Outside its girders, a rail cart has a narrow strip of deck with a skirt hanging from it, and this bracket props both from the girder's outer wall. Taking the corner between that wall and the deck's underside as datum, the deck's edge is 447 mm out, the skirt's inner face 410 mm out and its lower edge 295 mm down, while the girder's wall goes down 670 mm. Men stand on the strip, for which 5 kN at its edge is allowed, and a passing fork truck may knock the skirt's lower edge inward with 20 kN; the yearly need is 20.

Both loads lie in one upright plane, so a single flat plate across the gap takes them without bending sideways. I cut it from 12 mm S355; for 20 a year no folded or built-up bracket pays.

At the girder the plate is 440 deep, and its lower edge runs level for 332 before it rises to the skirt's lower edge. It reaches below the skirt, so a knock there runs straight into the plate and on to the girder's wall, and doesn't bend the skirt.

The deck load gives 5 kN x 0.447 m = 2.24 kN m at the wall, about 6 MPa on 12 x 440. The knock adds less than 10, so strength doesn't settle the thickness. The inner top corner is cut back by 20, so that the weld between deck and girder can pass.

The part in build123d (millimetres):

```python
"""Front outrigger. x runs outward from the middle of the track, y up from the shop floor; the corner between girder and deck is at (1428, 765)."""

from build123d import *

THIN = 10
PLATE = 12
FRAME_TOP = 775
WEB_TOP = FRAME_TOP - THIN
SKIRT_Z, SKIRT_Y = 470, 1850
SKIRT_IN = SKIRT_Y - PLATE
RAIL_Y, GIRDER_W = 1300, 256  # each web stands in the plane of a wheel bearing
GIRDER_OUT = RAIL_Y + GIRDER_W / 2
KNEE_Y = 1760
KNEE_Z = 325
SNIPE = 20
lower_edge = [(GIRDER_OUT, KNEE_Z), (KNEE_Y, KNEE_Z)]

with BuildPart() as plate:
    with BuildSketch():
        Polygon(*lower_edge, (SKIRT_IN, SKIRT_Z), (SKIRT_IN, WEB_TOP), (GIRDER_OUT + SNIPE, WEB_TOP), (GIRDER_OUT, WEB_TOP - SNIPE), align=None)
    extrude(amount=PLATE)

result = plate.part
```
